Drills for a circuit board machine are stored in plastic cassettes on the moving table, where a gripper finds them by position alone. This part holds four cassettes side by side at one station.

Datum: middle of the part, on the table's ledge; x along the ledge.
- Cassettes: 56 x 76 mm, 29 mm high, corner radius 6. Tops must stand 41 mm above the ledge. They are changed by hand, and must not shift or rattle.
- Ledge: M5 threads at x ±128, y 0. Two 6 mm dowels stand 12 mm proud at (-128, -35) and (128, 35); their distance may vary by 0.08 mm.
- Room: 68 mm to the front, 62 mm to the rear, 170 mm left, 139 mm right.
- The gripper can press down with 250 N. The table accelerates at 6 m/s².
- Needed: 240 a year, in a dry room with fine board dust.

The gripper works blind, so position comes first. The tray is one block of 6061-T6, 272 x 104 x 22 mm, milled and anodised.

Four pockets at 60 mm pitch are 10 mm deep, which leaves a 12 mm floor and puts the 29 mm cassettes at 41 mm. They are 0.3 mm larger than the cassettes, so these drop in by hand. An M4 thread through the front wall of each pocket takes a screw that clamps the cassette against the rear wall. Walls between pockets are 3.7 mm.

Two round dowel holes could bind, as the dowels' distance varies. The left one is a 6.02 mm hole and locates the tray. The right one is a slot, 6.04 mm wide and 8.04 mm long in x, which only stops it turning.

Two M5 screws in 10 mm counterbores, 6 mm deep, hold it down outside the pockets.

The part in build123d (millimetres):

```python
"""Cassette tray."""

from build123d import *

EX, EY, EZ = Vector(1, 0, 0), Vector(0, 1, 0), Vector(0, 0, 1)
SIDES = (-1, 1)
CUT = Mode.SUBTRACT
CLEAR = {3: 3.4, 4: 4.5, 5: 5.5, 6: 6.6, 8: 9, 10: 11, 12: 13.5, 16: 17.5, 20: 22}
COUNTERBORE = {4: 8, 5: 10, 6: 11, 8: 15, 10: 18, 12: 20}
LEAD_IN = 0.5
DOWEL = 6
SLIP = 0.02
DOWEL_SLOT_W, DOWEL_SLOT_RUN = DOWEL + 2 * SLIP, 2  # takes the second of two dowels that stand far apart
TRAY_W = 272
TRAY_D = 104
TRAY_T = 22
CASSETTE_W = 56
CASSETTE_D = 76
CASSETTE_PITCH = 60
CASSETTE_SINK = 10


def grid(xs, ys, zs):
    """Every point with one of the xs, ys and zs; a single number stands for itself."""
    xs, ys, zs = ([v] if isinstance(v, (int, float)) else v for v in (xs, ys, zs))
    return [Vector(x, y, z) for x in xs for y in ys for z in zs]


def about(middle, half):
    return (middle - half, middle + half)


def row(middle, pitch, count):
    return [middle + pitch * (k - (count - 1) / 2) for k in range(count)]


def facing(point, way, x_dir=None):
    """A place at the point whose z looks that way."""
    return Location(Plane(origin=point, x_dir=x_dir, z_dir=way))


def moved(points, by):
    return [p + by for p in points]


TRAY_HOLES, TRAY_DOWELS = grid(about(0, 128), 0, 0), [Vector(128, 35, 0) * s for s in SIDES]
CASSETTE_XS = row(0, CASSETTE_PITCH, 4)


def block(xs, ys, zs, mode=Mode.ADD):
    with Locations(tuple(sum(span) / 2 for span in (xs, ys, zs))):
        Box(*(abs(b - a) for a, b in (xs, ys, zs)), mode=mode)


def pegs(points, way, d, length, mode=Mode.ADD):
    with Locations([facing(p, way) for p in points]):
        Cylinder(d / 2, length, align=(Align.CENTER, Align.CENTER, Align.MIN), mode=mode)


def drilled(points, out, d, depth):
    """Holes whose mouths lie at the points and look toward out."""
    pegs(points, -out, d, depth, CUT)


def counterbored(points, out, size, depth, sink):
    drilled(points, out, CLEAR[size], depth)
    drilled(points, out, COUNTERBORE[size], sink)


def seat(points, out, d, depth, lead_in=LEAD_IN):
    """Fitting bores, each with a lead-in chamfer."""
    drilled(points, out, d, depth)
    with Locations([facing(p, out) for p in points]):
        Cone(d / 2, d / 2 + lead_in, lead_in, align=(Align.CENTER, Align.CENTER, Align.MAX), mode=CUT)


def hole_and_slot(hole, slot, out, along, depth):
    """Seats for two dowels: the hole locates the piece, and the slot only keeps it from turning."""
    seat([hole], out, DOWEL + SLIP, depth)
    with BuildSketch(facing(slot, out, along)) as mouth:
        SlotCenterToCenter(DOWEL_SLOT_RUN, DOWEL_SLOT_W)
    extrude(mouth.sketch, amount=-depth, mode=CUT)
    chamfer(edges(Select.LAST).group_by(Axis(slot, out))[-1], LEAD_IN)


with BuildPart() as tray:
    block(about(0, TRAY_W / 2), about(0, TRAY_D / 2), (0, TRAY_T))
    with BuildSketch(Plane.XY.offset(TRAY_T)):
        with Locations(grid(CASSETTE_XS, 0, 0)):
            RectangleRounded(CASSETTE_W + 0.3, CASSETTE_D + 0.3, 5.5)
    extrude(amount=-CASSETTE_SINK, mode=CUT)
    counterbored(moved(TRAY_HOLES, EZ * TRAY_T), EZ, 5, TRAY_T, 6)
    hole_and_slot(*TRAY_DOWELS, -EZ, EX, TRAY_T)
    drilled(grid(CASSETTE_XS, -TRAY_D / 2, TRAY_T - CASSETTE_SINK / 2), -EY, 4, (TRAY_D - CASSETTE_D) / 2)

result = tray.part
```
